An underwater vehicle needs about 1 kg of ballast, low down at the front of its skid. Heavier than 1.2 kg would pull the bow down.

The ballast lies on a 25 mm wide sill between two uprights that stand 460 mm apart. On the inner face of each upright, 35 mm above the sill, sits the head of an M6 button screw, 10.5 mm across and 3.3 mm high. Two long straps, 87 mm either side of the middle, loop round it and round another bar at the stern. They should run level, and the stern bar's top is 40 mm above the sills. Two short cable ties at -152 and +172 mm hold it to its own sill. The weight should be spread evenly along the sill, and the crew must be able to remove it by cutting the straps. A camera housing hangs 133 mm above the sill.

It stays in sea water for days at a time and gets knocked on deck. We use 40 a year.

Steel is the cheap way to buy weight, but the straps set the height at 40 mm, and a solid 40 mm bar of this length would weigh 5.6 kg. Box section solves it: 40 x 40 mm with a 2 mm wall has 304 mm² of steel, and 448 mm of it weighs 1.07 kg.

The length leaves 6 mm to the upright at each end, and 2.7 mm to the screw head on it. A bar of 452 mm would have only 0.7 mm to each head. That is too little for a sawn bar in a welded frame, which can easily be a millimetre or two out. At 448 mm it drops in easily and can't slide far. It overhangs the 25 mm sill by 7.5 mm front and back, and the short ties pull it down flat. The long straps pull it toward the stern at least as hard as down, so draw the ties tight and the straps only snug.

It is sawn to length and needs no holes, because straps and ties do all the holding. The ends stay open so that it floods at once and traps no air. Galvanising covers the inside as well as the outside, which paint would not.

The part in build123d (millimetres):

```python
"""Ballast bar."""

from build123d import *

TUBE = 25
TUBE_WALL = 2
UPRIGHT_X = 242.5
SPAN = 2 * UPRIGHT_X - TUBE
BALLAST = 40
BALLAST_WALL = 2
BALLAST_L = SPAN - 12  # leaves 2.7 mm to the screw head on each upright


def tube_section(width, height, wall=TUBE_WALL):
    with BuildSketch(mode=Mode.PRIVATE) as sketch:
        Rectangle(width, height)
        Rectangle(width - 2 * wall, height - 2 * wall, mode=Mode.SUBTRACT)
    return sketch.sketch


with BuildPart() as tube:
    extrude(tube_section(BALLAST, BALLAST, BALLAST_WALL), BALLAST_L / 2, both=True)

result = tube.part
```
